Between an induction heater's windings and the temperature sensors under its work plate we need a barrier against heat and voltage. The windings carry up to 400 V and may reach 190 °C; the sensors belong to the low-voltage side. Insulation must be reinforced and pass 4 kV.

Heights count from the windings' top face, z = 0, and radii from the plate's axis. The windings cover R14 to R150. The plate's underside is at z = 3.5, and the sensor strip needs the upper 2.2 of that.

The carrier below supports the barrier out to R156.5. Through it rise the carrier's hub, 22.6 across, and on R103 seven pegs, 4.1 across, at 15, 45, 135, 173, 187, 255 and 285°, and three wells, 11.6 across, at 90, 210 and 330°.

The field alternates at 20 to 45 kHz, so metal is out. We build 4,000 heaters a year; if the barrier takes several pieces, multiply.

Mica sheet stands 190 °C, insulates well and takes no heat from the field. I use three identical sheets of 0.3 mm, 12,000 a year. If one is cracked, the other two still give 0.6 mm x about 15 kV/mm = 9 kV against the 4 kV test. The stack is 0.9 mm high and leaves 2.6 for the sensor strip.

Each sheet is die-cut, which suits a thin flat outline with eleven holes. It reaches from R11.5 to R156.5, so it overlaps the windings by 2.5 mm at the hub and 6.5 at the rim. That lengthens the way round its edges.

The hub hole fits closely, with 0.2 mm a side, and centres the sheet. The holes for pegs and wells are 5.5 and 13 mm and leave 0.7 a side, so that they never fight the hub.

The part in CadQuery (millimetres):

```python
"""Heat barrier."""

import math
import cadquery as cq

BARRIER_T = 0.3
CARRIER_R = 156.5
HUB_R = 11.5
RING_R, RING_POST_ANGLES = 103, (-60, 60, 180)  # the carrier's ring between the windings, and the angles of its three screw wells, counted from -y
PEG_D, PEG_ANGLES = 4.5, (15, 45, 135, 255, 285)  # on that ring, under the plate; two more guide the sensor holder
EAR_W = 12
SENSOR_RAY = 180  # a row of thermistors and a thermal fuse cord cross all three windings, under every ring that lies round the plate's middle
HOLDER_W = 12
HOLDER_LIP, HOLDER_SQUEEZE = (3.5, 1.2), 0.8  # reach and thickness of its splayed lips, and how far they are bent up, with 5 N in all


def sin(angle):
    return math.sin(math.radians(angle))


def cos(angle):
    return math.cos(math.radians(angle))


def polar(radius, angle):
    return radius * cos(angle), radius * sin(angle)


RING_POSTS = [(RING_R * sin(a), -RING_R * cos(a)) for a in RING_POST_ANGLES]
GUIDE_ANGLE = math.degrees(math.asin((HOLDER_W / 2 + HOLDER_LIP[0] + HOLDER_SQUEEZE + PEG_D / 2) / RING_R))
PEGS = [polar(RING_R, angle) for angle in (*PEG_ANGLES, SENSOR_RAY - GUIDE_ANGLE, SENSOR_RAY + GUIDE_ANGLE)]


def make_heat_barrier():
    barrier = cq.Workplane("XY").circle(CARRIER_R).circle(HUB_R).extrude(BARRIER_T)
    for points, d in ((RING_POSTS, EAR_W), (PEGS, PEG_D)):
        holes = cq.Workplane("XY").pushPoints(points).circle(d / 2 + 0.5).extrude(BARRIER_T)
        barrier = barrier.cut(holes)
    return barrier


result = make_heat_barrier()
```
